Rain and dust must stay out of a robot's electronics cabinet, IP65, whenever its door is shut. The seal sits on the flat inside of the door, which is 377 mm wide and 375 high between its folded edges; centred on it, a sheet edge 1.5 mm thick, forming a 336 mm square outside, comes to within 4 mm of the door when the lock is closed. A lock nut reaches out to 156 from the centre and a hinge pin in to 180. It is pressed and released at each opening, outdoors, and 25 are wanted a year.

The gap with the door shut is 4 mm. Closed-cell foam 6 thick is squeezed by a third there, enough to follow small errors in the folded edge without crushing the foam.

The ring is 346 square outside and 322 inside, so its band is 12 wide. The sheet edge, 166.5 to 168 from the centre, meets it close to the middle, with about 5 to spare on either side for a door that hangs a little off. The band also clears the lock nut by 5 and the hinge pin by 7.

It is cut in one piece from sheet, because a joint between strips would be the first place to leak. The middle of the sheet is waste, which matters little at 25 a year. It is glued to the door.

CAD program (CadQuery, mm):

```python
"""Door seal."""

import cadquery as cq

CAB_W = 380
CAB_LIP = 22
DOOR_SEAL = 6
CAB_MOUTH = CAB_W / 2 - CAB_LIP


def slab(w, h, z0, z1, r):
    """Extrudes a rounded rectangle from z0 to z1."""
    return (
        cq.Workplane("XY", origin=(0, 0, z0))
        .rect(w, h)
        .extrude(z1 - z0)
        .edges("|Z")
        .fillet(r)
    )


seal = slab(*[2 * CAB_MOUTH + 10] * 2, 0, DOOR_SEAL, 4).cut(
    slab(*[2 * CAB_MOUTH - 14] * 2, 0, DOOR_SEAL, 4)
)

result = seal
```
